We need one wheel that serves all four intermediate shafts of a small spur gearbox.

Tooth system: module 0.7, 20 degrees. It is driven by a 17-tooth pinion at 19.60 mm, and on the first shaft by a 12-tooth pinion at 17.85 mm. The pinions are at least 5 mm wide. Each shaft offers a round seat of 7.03 mm, 4 mm long, with a shoulder at one end. Wheels on neighbouring shafts overlap and sit in layers 5.5 mm apart.

The slowest wheel passes 1.6 Nm when the drive stalls and 0.25 Nm in normal running; the fastest turns 5,540 rpm. Grease, with dust about. 24,000 a year.

Both centre distances lead to the same wheel: 2 × 19.6 / 0.7 − 17 = 39 teeth, and 2 × 17.85 / 0.7 − 12 = 39 again.

It is 4 mm wide, which uses the whole seat and leaves 1.5 mm between layers. At stall a tooth carries 1.6 / 0.01365 = 117 N, about 110 MPa at its root. Wear in dusty grease is the greater worry, so the wheel is 16MnCr5 with hardened teeth, hobbed from a turned blank. Each tooth is cut 0.08 mm thinner than nominal, for backlash.

A key would weaken a small shaft, so the wheel is pressed on. The bore is ground to 7.00 mm after hardening, 0.03 mm under the seat. Even a third of that interference would hold about 4 Nm. A 0.3 mm chamfer on both sides lets it start straight either way round. The disc stays solid and flat.

The model, in build123d:

```python
"""Gear wheel."""

from math import acos, cos, degrees, pi, radians, sin, tan
from build123d import *

lead_in = 0.3
module = 0.7
wheel_teeth = 39
backlash = 0.08
gear_width = 4
gear_seat = 7


def toward(point, length, angle):
    return point[0] + length * cos(radians(angle)), point[1] + length * sin(radians(angle))


def toothed(z, teeth):
    """A spur gear's outline, 20 degree involute, with a tooth on +X."""
    r = module * teeth / 2
    base, root, tip = r * cos(radians(20)), r - 1.25 * module, r + module

    def half(radius):
        pressure = acos(min(base / radius, 1))
        return degrees((pi * module / 2 - backlash) / 2 / r + tan(radians(20)) - radians(20) - tan(pressure) + pressure)
    flank = (base, (base + tip) / 2, tip) if base > root + 0.1 else (root, r, tip)
    with BuildSketch(Plane.XY.offset(z)) as sketch:
        with BuildLine():
            edges = []
            for a in (360 * k / teeth for k in range(teeth)):
                for way in (-1, 1):
                    edges.append(Edge.make_three_point_arc(*(toward((0, 0), q, a + way * half(q)) for q in flank)))
                    if flank[0] > root:
                        edges.append(Edge.make_line(*(toward((0, 0), q, a + way * half(q)) for q in (root, base))))
                edges.append(Edge.make_three_point_arc(*(toward((0, 0), tip, a + way * half(tip)) for way in (-1, 0, 1))))
                edges.append(Edge.make_three_point_arc(*(toward((0, 0), root, a + b) for b in (half(root), 180 / teeth, 360 / teeth - half(root)))))
            add(edges)
        make_face()
    return sketch.sketch


def bore_edges(part, d):
    return [e for e in part.edges().filter_by(GeomType.CIRCLE) if e.is_closed and abs(2 * e.radius - d) < 0.001]


with BuildPart() as wheel:
    extrude(toothed(0, wheel_teeth), gear_width)
    Hole(gear_seat / 2)
    chamfer(bore_edges(wheel, gear_seat), lead_in)

result = wheel.part
```
